- Sits on top of a drone's propeller and spreads the pressure of its screws, so that their heads don't crush the carbon hub.
- Hub: 44 mm diameter, 16 mm thick, with a 10 mm centre hole.
- Screws: four M3 socket heads, 5.5 mm across, on a 23 mm circle. They pass through cap and hub into the motor, whose threads start at the hub's underside and are 6.4 mm deep.
- Drive torque: 2.3 N m at up to 3,000 rpm, so it must not upset the balance.
- Weather: rain and sun.
- Quantity: 180 a year. Propellers are changed in the field, so the screws should be a stock length.

A plain disc does this job, and symmetry keeps it in balance. It is laser-cut from 3 mm aluminium 6061-T6, tumbled to take off the burrs that would mark the hub, and anodised.

The thickness follows from the screws. Hub and cap together are 19 mm, so a stock 25 mm screw has 6 mm in the motor's thread. That is twice its diameter, and it stops short of the thread's end at 6.4 mm.

At 36 mm across, the disc reaches 3.7 mm beyond the screw heads and stays inside the 44 mm hub. The four holes are 3.4 mm, a medium fit for M3. The torque asks only 2.3 / (4 × 0.0115) = 50 N of each screw, so clamping and not shear governs. The centre is open at 10 mm, like the hub.

CAD program (OpenSCAD, mm):

```openscad
// Propeller cap.

$fn = 96;

CLEAR_M3 = 3.4;
PROP_PCD = 23;
PROP_PILOT = 10;
CAP_D = 36;
CAP_T = 3;

eps = 0.01;

difference() {
    cylinder(d = CAP_D, h = CAP_T);
    translate([0, 0, -eps])
        cylinder(d = PROP_PILOT, h = CAP_T + 2 * eps);
    for (a = [45 : 90 : 315])
        rotate([0, 0, a])
            translate([PROP_PCD / 2, 0, -eps])
                cylinder(d = CLEAR_M3, h = CAP_T + 2 * eps);
}
```
